The operator starts and stops a welding cell from a small housing at the front of its cabinet, about waist height. Design the shell. Two flat end plates, 1.5 mm thick, will be cut to your outline and welded on.

Datum is the lower edge of the cabinet's top front rail, at its middle. The rail is 60 mm high and has five M5 threads, 100 mm apart, 30 above that edge. A cable hole of 22 mm lies 75 below the edge, in the leg behind, and must end up covered.

The shell carries three standard 22 mm button heads: an emergency stop in the middle and a start button 180 mm to either side. Behind the panel each needs 36 mm of depth and a space 38 mm wide. The buttons should face a standing person. It may stand out 90 mm at most. Expect gloves and hard slaps on the stop. 12 a year.

A standing person looks down on this housing, so the buttons sit on a face at 45 degrees. That face is about 70 mm long, enough for a stop head under a gloved palm, and the contacts behind it still clear the leg.

I fold the shell from one strip of 1.5 mm DC01 with four bends: a tab on the rail, a short ledge, the sloping face, a vertical front and a return along the bottom. It stands out 70 mm and reaches 102 below the rail's edge, which covers the cable hole at 75. The back stays open against the cabinet, so the wiring is reached by taking off the whole console.

The tab rises 46 mm and has five 5.5 mm holes at 30. All five screws share a slap on the stop. The outer ones are 200 mm from the middle, so a 453 mm shell leaves them 26 mm to its ends. Button holes are 22.5 mm. It is powder coated once the end plates are on.

The model, in build123d:

```python
"""Console."""

from build123d import *

RIGHT = (1, 0, 0)
FRONT = (0, -1, 0)
CLEAR = {3: 3.4, 4: 4.5, 5: 5.5, 6: 6.6, 8: 9, 10: 11}
TUBE = 60
RAIL_HOLE_PITCH = 100
SKIN = 1.5
CONSOLE_WIDTH, CONSOLE_DEPTH, CONSOLE_HEIGHT, CONSOLE_SLOPE, CONSOLE_TAB = 456, 70, 101, 50, 46
CONSOLE_SCREWS, BUTTON_XS, BUTTON_HOLE = [k * RAIL_HOLE_PITCH for k in range(-2, 3)], (-180, 0, 180), 22.5


def face_at(point, way):
    """A plane at a point whose normal is way."""
    return Plane(origin=point, z_dir=way)


def holes(points, way, d, depth, lead_in=0):
    """Holes into a face that looks along way."""
    with Locations(*[face_at(p, way) for p in points]):
        Cylinder(d / 2, depth, align=(Align.CENTER, Align.CENTER, Align.MAX), mode=Mode.SUBTRACT)
        if lead_in:
            Cone(d / 2, d / 2 + lead_in, lead_in, align=(Align.CENTER, Align.CENTER, Align.MAX), mode=Mode.SUBTRACT)


def folded(plane, middle_line, t, width):
    """Sheet bent along a line of corners at an inside radius of one thickness, centred on the plane."""
    with BuildSketch(plane) as section:
        with BuildLine():
            FilletPolyline(*middle_line, radius=1.5 * t)
        trace(line_width=t)
    extrude(section.sketch.clean(), width / 2, dir=plane.z_dir, both=True)


def along(xs, y, z):
    return [(x, y, z) for x in xs]


FACE = TUBE / 2


def console_line():
    """The console's middle line in (y, z), from the lower edge of the front rail."""
    y = SKIN / 2 - CONSOLE_DEPTH
    return [(-SKIN / 2, CONSOLE_TAB), (-SKIN / 2, 0), (y + CONSOLE_SLOPE, 0), (y, -CONSOLE_SLOPE), (y, -CONSOLE_HEIGHT), (-2, -CONSOLE_HEIGHT)]


def console_face():
    """The middle of the sloping face, looking out."""
    middle = Plane(origin=(0, SKIN / 2 - CONSOLE_DEPTH + CONSOLE_SLOPE / 2, -CONSOLE_SLOPE / 2), x_dir=RIGHT, z_dir=(0, -1, 1))
    return middle.offset(SKIN / 2)


with BuildPart() as sheet:
    folded(Plane.YZ, console_line(), SKIN, CONSOLE_WIDTH - 2 * SKIN)
    holes(along(CONSOLE_SCREWS, -SKIN, FACE), FRONT, CLEAR[5], SKIN)
    holes([console_face().from_local_coords((x, 0, 0)) for x in BUTTON_XS], console_face().z_dir, BUTTON_HOLE, SKIN)

result = sheet.part
```
